Under a gimbal's camera, this plate joins a cross tube to the block that the camera stands on, and lets the camera slide 6 mm forward or back for balance. From the point where the camera's centre line crosses the tube, two clamps lie 35 mm left and 24 mm right, each with M3 threads 16 mm ahead and behind; their flat tops stand 15 mm above the 25 mm tube's axis. The block is 40 mm wide and 80 mm long, its middle 4 mm ahead of the tube, with M3 threads 26 mm behind the tube and 12 mm either side. A 1/4 inch camera screw with a 9.5 mm head, on a washer 16 mm wide and 1.2 mm thick, comes up 24 mm ahead. A hard landing brings 30 N. Yearly need: 40.

Balancing fore and aft needs slots, so I give all three screws the same 12 mm of travel: one slot 7 mm wide for the camera screw and two of 3.3 mm for the block. At the rear end of that travel the camera screw's head still clears the tube by more than 2 mm.

Between clamps 59 mm apart, 30 N bends the plate by at most 0.44 N m. Across the camera slot 65 mm of width remains, and at 2 mm thick the stress is 10 MPa. Phenolic laminate is ample and light.

The plate is 74 x 84 mm and set 5.5 mm to the left, to cover both clamps. It is routed with a 2.5 mm cutter, which fits inside the narrow slots.

The part in CadQuery (millimetres):

```python
"""Camera plate. The origin lies under the camera, over the cross tube; the slots balance the camera fore and aft."""

import math
import cadquery as cq

PLATE = 2
M3_FREE = 3.2
CLAMP_SCREWS = 32
LINK_SLOT_W = 3.3
CAMERA_X = 14
CAMERA_CLAMPS = (-21, 38)
CAMERA_PLATE = (74, 84)
RISER_Y = 4
RISER_SCREWS = ((-12, -26), (12, -26))
RISER_TRAVEL = 12
TRIPOD_Y = 24
TRIPOD_FREE = 7


def polar(r, angle, across=0):
    """The point r out along a direction, and so far to its left."""
    c, s = math.cos(math.radians(angle)), math.sin(math.radians(angle))
    return (r * c - across * s, r * s + across * c)


def either_side(apart):
    return (-apart / 2, apart / 2)


def clamp_holes(stations, angle=0):
    """The screws of clamps that stand at these stations along a tube."""
    return [polar(r, angle, side) for r in stations for side in either_side(CLAMP_SCREWS)]


def drill(body, points, d=M3_FREE):
    """Holes along Z, right through the piece that is being built."""
    return body.faces(">Z").workplane(origin=(0, 0, 0)).pushPoints(points).hole(d)


plate = (
    cq.Workplane("XY")
    .center(sum(CAMERA_CLAMPS) / 2 - CAMERA_X, RISER_Y)
    .rect(*CAMERA_PLATE)
    .extrude(PLATE)
    .edges("|Z")
    .fillet(6)
    .faces(">Z")
    .workplane(origin=(0, 0, 0))
    .pushPoints([(0, TRIPOD_Y)])
    .slot2D(RISER_TRAVEL + TRIPOD_FREE, TRIPOD_FREE, 90)
    .cutThruAll()
    .faces(">Z")
    .workplane(origin=(0, 0, 0))
    .pushPoints(RISER_SCREWS)
    .slot2D(RISER_TRAVEL + LINK_SLOT_W, LINK_SLOT_W, 90)
    .cutThruAll()
)
plate = drill(plate, clamp_holes([x - CAMERA_X for x in CAMERA_CLAMPS]))

result = plate
```
